A swinging arm holds each drive wheel of a factory cart. This fixed stop ends its upward travel. Datum: wheel axis where it meets the frame wall's outer face; x outboard, y forward, z above the floor, in mm.
- The arm pivots at y = -146, z = 70, and must stop at 4° of rise.
- On it, a 20 mm rubber buffer is centred at x = 19, y = 33; its top is at z = 92 with the arm level.
- The stop takes up to 1,250 N upward.
- The arm's tip reaches y = 46.
- The wheel's brake, 94 in diameter, starts at x = 31.5.
- The frame offers the wall at x = 0 and a floor plate with its top at z = 51, which has a 16.2 x 4.2 slot at x = 14.5, y = 57.
- Both sides of the cart use it: 400 a year.

The buffer's leading edge sets the height. It lies 189 mm from the pivot, so at 4° it reaches 70 + 22 cos 4° + 189 sin 4° = 105.1 mm, and the roof's underside goes there.

An angle folded from 4 mm S235 is enough: a roof over the buffer, and an upright whose inner face at y = 55 leaves the arm's tip 9 mm. A tongue drops into the floor plate's slot. The width of 29 mm covers the whole buffer and still clears the brake by 2.5 mm.

As a plain cantilever from the upright, the roof would see 1,250 x 22 / 77 = 357 MPa, well past this steel's yield point of 235. So its side edge is straight and lies along the wall, where it is welded too. The roof is then held on two sides.

The model, in OpenSCAD:

```openscad
// Buffer bracket. Here x = 0 is the middle of its width, 14.5 mm outboard of the wall; y and z are the brief's.

$fn = 96;

FRAME = 3;
HEAVY = 4;
TONGUE_L = 16;
TONGUE_DEEP = 2.5;
FLOOR_Z = 48;
FLOOR_TOP = FLOOR_Z + FRAME;
TYRE_D = 140;
AXLE_Z = TYRE_D / 2;
ARM_L = 146;
ARM_BAR = 32;
SWING = 4;
ARM_TOE = ARM_L + 46;
BUFFER_D = 20;
BUFFER_PROUD = 6;
BUFFER_Y = ARM_TOE - 13;
BRACKET_ROOF = round(10 * ((ARM_BAR / 2 + BUFFER_PROUD) * cos(SWING) + (BUFFER_Y + BUFFER_D / 2) * sin(SWING))) / 10;
// the stop over the arm's tip
BRACKET_Y = 55;
BRACKET_W = 29;
BRACKET_REACH = 36;
eps = 0.01;

roof = AXLE_Z + BRACKET_ROOF;

// Points of a quarter turn about c, from the top round to +x.
function quarter(c, r) =
    let (n = $fn / 4)
    [for (i = [0 : n]) c + r * [sin(90 * i / n), cos(90 * i / n)]];

function reversed(points) = [for (i = [len(points) - 1 : -1 : 0]) points[i]];

// The section of the bent sheet, y and z. The inside radius is one thickness.
module section(thickness) {
    centre = [BRACKET_Y - thickness, roof - thickness];
    polygon(concat(
        [[BRACKET_Y - BRACKET_REACH, roof + thickness]],
        quarter(centre, 2 * thickness),
        [[BRACKET_Y + thickness, FLOOR_TOP], [BRACKET_Y, FLOOR_TOP]],
        reversed(quarter(centre, thickness)),
        [[BRACKET_Y - BRACKET_REACH, roof]]
    ));
}

module tongue(thickness, depth = TONGUE_DEEP) {
    translate([-TONGUE_L / 2, -thickness / 2, -depth])
        cube([TONGUE_L, thickness, depth + eps]);
}

module bracket() {
    rotate([90, 0, 90])
        linear_extrude(BRACKET_W, center = true)
            section(HEAVY);
    translate([0, BRACKET_Y + HEAVY / 2, FLOOR_TOP])
        tongue(HEAVY);
}

bracket();
```
